We need 300,000 a year of the cover that closes a steering servo and hangs it in a dusty car. z = 0 is the seam, x = 0 mid-length.

- Case below: 29 x 13.2 mm, with a lip 0.5 high, its ribs 0.6 inside the outline.
- Car: brackets 29.7 apart meet the ears at z 0.5; holes 4.7 at 36 spacing, slotted 2.4 to the tips. The horn sweeps at z 12.
- Output, x 7: journal 6.05, up to z 11.15, 55 N; wheel 10.94 across, z 4.75 to 8.65; lug 3 wide, 5.25 reach, top at 9.75. Stop it 90 degrees either side of +x against 247 N mm.
- Pin 1.2, x -0.2, tip at z 10.6, 52 N; its gear is 10.6 across to z 4.55, then 5.16 to 8.7.
- Pin 1.0, x -6.7, tip at 6.75, 17 N; its gear is 10.84 across to z 2.1, then 3.74 to 4.65.
- Screws 1.4, x ±12.6, y ±4.7, reach z 4.1.

One piece must locate three axes and carry the ears, so I mould it in ABS, which holds its size in damp air.

The roof follows the gears: high over the output and the first pin, low over the other. Side walls are 1.2 mm, scalloped for the wheels and down to 0.9 mm beside the output's, since 10.94 mm has to turn inside 13.2.

Two 3.4 mm bosses hold the pin tips with 0.01 mm of play, and wide mouths find the pins as the cover comes down. The output runs in a 6.10 mm bore, which a raised ring lengthens by 0.25 mm.

Two stops, 2 mm thick and 5.9 mm apart, meet the lug over 2.3 x 1.0 mm. At a 4.1 mm lever that is 247/4.1/2.3 = 26 MPa, under ABS's yield of about 40. The screws form their own thread in 1.15 mm pilots with 2.8 mm of full bite, two screw diameters. The ears are 1.7 mm thick.

CAD program (CadQuery, mm):

```python
"""Top cover. The seam, z = 0 in the brief, lies at z = 20.1 here; x and y are the same."""

import cadquery as cq
from math import radians, tan

LENGTH, WIDTH, CORNER = 29.0, 13.2, 1.0
WALL, SKIN, DRAFT, EDGE = 1.2, 1.0, 0.6, 0.2  # side walls; roof and floor
Z_SEAM = 20.1
Z_SHOULDER, Z_ROOF, Z_DECK = 25.9, 28.1, 31.0
LIP, LIP_HEIGHT, LIP_PLAY = 0.5, 0.5, 0.08  # locating lip of the case below, with its play a side
LEAD_IN = 0.3
Z_EAR, EAR_THICK, EAR_SPAN, EAR_CORNER = 20.6, 1.7, 41.2, 0.9
EAR_PITCH, EAR_HOLE, EAR_SLOT = 36.0, 4.7, 2.4
X_KNEE, X_STEP = -4.9, -0.3
PAD_FOOT, PAD_TOP = (-13.8, 12.5), (-12.5, 12.1)  # front edge and width
X_LABEL, LABEL_LENGTH, LABEL_WIDTH, LABEL_DEPTH = -8.3, 7.3, 11.1, 0.25
DIMPLE_D, DIMPLE_DEPTH, DIMPLE_BLEND, GATE_D, GATE_HEIGHT = 2.6, 0.35, 0.5, 0.9, 0.15
BULGE_D, DECK_CHAMFER, STEP_BLEND = 8.0, 0.8, 0.5
PIP_D, PIP_HEIGHT = 2.5, 0.5
RING_D, RING_HEIGHT = 8.7, 0.25
Z_CEILING, Z_HIGH_CEILING = Z_ROOF - LABEL_DEPTH - SKIN, Z_DECK - SKIN
SCREW_X, SCREW_Y = 12.6, 4.7
SCREW_PILOT, PILOT_DEPTH, PILOT_BOSS = 1.15, 4.7, 1.5  # a case screw's pilot hole, its depth and its boss's radius
X_OUTPUT, X_MIDDLE, X_OUTER = 7.0, -0.2, -6.7
SECOND_TIP_D, THIRD_TIP_D = 10.84, 10.6  # over the teeth of the second and third wheels
HEAD_ROOM = 0.1
TIP_ROOM = 0.2
JOURNAL_PLAY = 0.05
SEAT_PLAY = 0.01
MIDDLE_PIN = dict(d=1.2, length=13.2, seat=1.6)
OUTER_PIN = dict(d=1.0, length=7.0, seat=1.4)
PIN_BOSS_D = 3.4
Z_MIDDLE_SEAT, Z_HOOD = 19.1, 21.25
Z_SECOND = 20.7
SECOND_WHEEL = 1.5
SECOND_HEIGHT = 4.05
Z_THIRD = 22.45
THIRD_WHEEL = 2.2
THIRD_HEIGHT = 6.35
JOURNAL_D = 6.05
Z_OUTPUT, OUTPUT_WHEEL = Z_THIRD + THIRD_WHEEL + TIP_ROOM, 3.9
OUTPUT_ROOM_D = 11.2  # leaves 0.9 of the top cover's side walls
LUG_WIDTH = 3.0
STOP_WIDTH = 2.0
STOP_GAP = 5.9
SLOPE = tan(radians(DRAFT))


def level(z, x=0):
    return cq.Workplane("XY", origin=(x, 0, z))


def at_height(z):
    """A filter for those edges that lie flat at z."""
    return lambda edge: all(abs(point.z - z) < 1e-4 for point in edge.positions((0, 0.3, 1)))


def rounded(length, width, radius):
    return cq.Sketch().rect(length, width).vertices().fillet(radius).reset()


def case_outline(inset=0.0):
    return rounded(LENGTH - 2 * inset, WIDTH - 2 * inset, max(CORNER - inset, 0.5))


def room_outline(z, thicker):
    boss = PILOT_BOSS + thicker
    return (
        cq.Sketch()
        .rect(LENGTH - 2 * (WALL + thicker), WIDTH - 2 * (WALL + thicker))
        .rarray(2 * (SCREW_X + PILOT_BOSS), 2 * (SCREW_Y + PILOT_BOSS), 2, 2)
        .rect(2 * (PILOT_BOSS + boss), 2 * (PILOT_BOSS + boss), mode="s")
        .reset()
        .vertices(cq.selectors.BoxSelector((-SCREW_X, -SCREW_Y, -1), (SCREW_X, SCREW_Y, 1)))
        .fillet(boss)
        .reset()
        .moved(cq.Location((0, 0, z)))
    )


def room(mouth, floor):
    """The drafted inside of the case between its four screw bosses, from its open end to its floor."""
    middle = (mouth + floor) / 2
    return (
        cq.Workplane()
        .placeSketch(room_outline(mouth, 0), room_outline(floor, SLOPE * abs(floor - mouth)))
        .loft(ruled=True)
        .edges()
        .filter(lambda edge: abs(edge.Center().z - middle) < EDGE)
        .filter(lambda edge: abs(edge.Center().x) > SCREW_X + EDGE or abs(edge.Center().y) > SCREW_Y + EDGE)
        .fillet(2 * EDGE)
        .edges()
        .filter(at_height(floor))
        .fillet(LEAD_IN)
    )


def screw_places(z):
    return [(x, y, z) for x in (-SCREW_X, SCREW_X) for y in (-SCREW_Y, SCREW_Y)]


def socket(diameter, depth, draft=0.0, flare=LEAD_IN / 2):
    """A hole along +z from z = 0, with a lead-in at its mouth."""
    return (
        cq.Workplane("XZ")
        .polyline([
            (0, 0),
            (diameter / 2 + flare, 0),
            (diameter / 2, LEAD_IN),
            (diameter / 2 - tan(radians(draft)) * depth, depth),
            (0, depth),
        ])
        .close()
        .revolve(360, (0, 0, 0), (0, 1, 0))
    )


def under_slope(drop):
    """All that lies under the sloping shoulder and the low roof, lowered by drop."""
    rise = (Z_ROOF - Z_SHOULDER) / (X_KNEE + LENGTH / 2)
    return (
        cq.Workplane("XZ")
        .polyline([
            (-LENGTH, 0),
            (LENGTH, 0),
            (LENGTH, Z_ROOF - drop),
            (X_KNEE, Z_ROOF - drop),
            (-LENGTH, Z_SHOULDER - rise * LENGTH / 2 - drop),
        ])
        .close()
        .extrude(WIDTH, both=True)
    )


def pad(inset, top):
    """The bevelled pad over the second gear, or the room in it."""
    outlines = [
        rounded(X_STEP - front - inset, width - 2 * inset, LEAD_IN).moved(cq.Location(((front + inset + X_STEP) / 2, 0, z)))
        for z, (front, width) in ((Z_SHOULDER - LEAD_IN - inset, PAD_FOOT), (top, PAD_TOP))
    ]
    return cq.Workplane().placeSketch(*outlines).loft(ruled=True).edges().filter(at_height(top)).fillet(EDGE)


def deck_outline(z, inset):
    """The tall part of the top cover at height z, with its bulge round the last pinion."""
    side, step = SLOPE * (z - Z_EAR) + inset, X_STEP + inset
    return (
        cq.Sketch()
        .push([((LENGTH / 2 - side + step) / 2, 0)])
        .rect(LENGTH / 2 - side - step, WIDTH - 2 * side)
        .push([(X_MIDDLE, 0)])
        .circle(BULGE_D / 2 - inset)
        .reset()
        .clean()
        .vertices(cq.selectors.BoxSelector((step - EDGE, -WIDTH, -1), (step + EDGE, WIDTH, 1)))
        .fillet(STEP_BLEND)
        .reset()
        .vertices(">X")
        .fillet(max(CORNER - side, STEP_BLEND))
        .reset()
        .moved(cq.Location((0, 0, z)))
    )


def top_cover_skin():
    shoulder = level(Z_EAR).placeSketch(case_outline()).extrude(Z_ROOF - Z_EAR, taper=DRAFT).intersect(under_slope(0))
    slope_edges = shoulder.faces(">>Z[-2]").edges("not >X")
    roof_edges = shoulder.faces(">Z").edges("|X")
    shoulder = slope_edges.add(roof_edges).fillet(EDGE)
    shoulder = shoulder.cut(level(0, X_OUTPUT).box(LENGTH, 2 * WIDTH, 2 * Z_DECK, centered=(False, True, False)))

    skin = (
        cq.Workplane()
        .placeSketch(deck_outline(Z_EAR, 0), deck_outline(Z_DECK - DECK_CHAMFER, 0), deck_outline(Z_DECK, DECK_CHAMFER))
        .loft(ruled=True)
        .union(shoulder)
        .union(pad(0, Z_ROOF))
        .union(level(Z_SEAM).placeSketch(case_outline()).extrude(Z_EAR - Z_SEAM))
        .union(ears())
    )

    # A blend at the foot of the bulge and the step
    skin = (
        skin.edges()
        .filter(at_height(Z_ROOF))
        .filter(lambda edge: edge.Center().x > X_MIDDLE - BULGE_D / 2 - EDGE and abs(edge.Center().y) < WIDTH / 2 - CORNER)
        .fillet(EDGE)
    )

    # Ring round the output, and the pip over the middle pin
    ring = level(Z_DECK, X_OUTPUT).circle(RING_D / 2).extrude(RING_HEIGHT).faces(">Z").edges().fillet(EDGE)
    pip = level(Z_DECK, X_MIDDLE).circle(PIP_D / 2).extrude(PIP_HEIGHT).faces(">Z").edges().fillet(2 * EDGE)
    skin = skin.union(ring).union(pip)

    # Label recess, with the gate's dimple in its middle
    floor = Z_ROOF - LABEL_DEPTH
    label = level(floor, X_LABEL).placeSketch(rounded(LABEL_LENGTH, LABEL_WIDTH, LEAD_IN)).extrude(LABEL_DEPTH)
    reach = (DIMPLE_D - GATE_D) / 2
    dimple_radius = (reach**2 + DIMPLE_DEPTH**2) / (2 * DIMPLE_DEPTH)  # level where it meets the gate
    dimple = (
        cq.Workplane("XZ", origin=(X_LABEL, 0, floor))
        .moveTo(DIMPLE_D / 2, 0)
        .lineTo(0, 0)
        .lineTo(0, GATE_HEIGHT - DIMPLE_DEPTH)
        .lineTo(GATE_D / 2, GATE_HEIGHT - DIMPLE_DEPTH)
        .lineTo(GATE_D / 2, -DIMPLE_DEPTH)
        .radiusArc((DIMPLE_D / 2, 0), -dimple_radius)
        .close()
        .revolve(360, (0, 0, 0), (0, 1, 0))
    )
    return (
        skin.cut(label)
        .cut(dimple)
        .edges()
        .filter(at_height(floor))
        .filter(lambda edge: edge.IsClosed())
        .fillet(DIMPLE_BLEND)
    )


def ears():
    holes = level(Z_EAR).polarArray(EAR_PITCH / 2, 0, 360, 2).circle(EAR_HOLE / 2).extrude(EAR_THICK)
    slots = level(Z_EAR).polarArray((EAR_PITCH + EAR_HOLE) / 2, 0, 360, 2).rect(EAR_HOLE, EAR_SLOT).extrude(EAR_THICK)
    return (
        level(Z_EAR)
        .placeSketch(rounded(EAR_SPAN, WIDTH, EAR_CORNER))
        .extrude(EAR_THICK, taper=DRAFT)
        .cut(holes)
        .cut(slots)
        .edges()
        .filter(at_height(Z_EAR + EAR_THICK))
        .fillet(EDGE)
    )


gear_room = room(Z_SEAM, Z_HIGH_CEILING).intersect(
    under_slope(Z_ROOF - Z_CEILING)
    .union(pad(SKIN, Z_CEILING))
    .union(level(0, X_STEP + SKIN).box(LENGTH, WIDTH, Z_DECK, centered=(False, True, False)))
    .union(level(0, X_MIDDLE).circle(BULGE_D / 2 - SKIN).extrude(Z_DECK))
)

# The side walls are scalloped for the three largest wheels
for x, clear, top in (
    (X_OUTER, SECOND_TIP_D / 2 + TIP_ROOM, Z_SECOND + SECOND_WHEEL + LEAD_IN),
    (X_MIDDLE, THIRD_TIP_D / 2 + TIP_ROOM, Z_THIRD + THIRD_WHEEL + LEAD_IN),
    (X_OUTPUT, OUTPUT_ROOM_D / 2, Z_HIGH_CEILING),
):
    height = top - Z_SEAM
    gear_room = gear_room.union(
        cq.Workplane(obj=cq.Solid.makeCone(clear + SLOPE * height, clear, height, cq.Vector(x, 0, Z_SEAM)))
    )

cover = (
    top_cover_skin()
    .cut(gear_room)
    .cut(level(Z_SEAM).placeSketch(case_outline(WALL - LIP - LIP_PLAY)).extrude(LIP_HEIGHT))
)

# The wall follows the gate's dimple
cover = cover.union(
    cq.Workplane(
        obj=cq.Solid.makeCone(
            DIMPLE_D / 2, DIMPLE_D / 2 + DIMPLE_DEPTH, DIMPLE_DEPTH, cq.Vector(X_LABEL, 0, Z_CEILING - DIMPLE_DEPTH)
        )
    )
)

# Close sockets for the upper ends of the gear pins, with wide mouths that find them as the cover is lowered
for x, pin, seat, gear_top, ceiling in (
    (X_MIDDLE, MIDDLE_PIN, Z_MIDDLE_SEAT, Z_THIRD + THIRD_HEIGHT, Z_HIGH_CEILING),
    (X_OUTER, OUTER_PIN, Z_HOOD, Z_SECOND + SECOND_HEIGHT, Z_CEILING),
):
    face = gear_top + HEAD_ROOM
    depth = seat - pin["seat"] + pin["length"] + HEAD_ROOM - face
    cover = cover.union(level(face, x).circle(PIN_BOSS_D / 2).extrude(ceiling - face))
    cover = cover.cut(socket(pin["d"] + SEAT_PLAY, depth, flare=LEAD_IN).translate((x, 0, face)))

# Two stops for the output's lug, which also keep the wheel down, and the output's upper bearing
underside, span = Z_OUTPUT + OUTPUT_WHEEL + HEAD_ROOM, WIDTH - WALL
stops = (
    level(underside, X_OUTPUT - (LUG_WIDTH + STOP_WIDTH) / 2)
    .rarray(1, (span + STOP_GAP) / 2, 1, 2)
    .rect(STOP_WIDTH, (span - STOP_GAP) / 2)
    .extrude(Z_HIGH_CEILING - underside)
)
cover = cover.union(stops)
cover = cover.cut(socket(JOURNAL_D + JOURNAL_PLAY, 2 * WALL).translate((X_OUTPUT, 0, Z_HIGH_CEILING)))

# Pilot holes for the case screws
for place in screw_places(Z_SEAM + LIP_HEIGHT):
    cover = cover.cut(socket(SCREW_PILOT, PILOT_DEPTH, DRAFT).translate(place))

result = cover
```
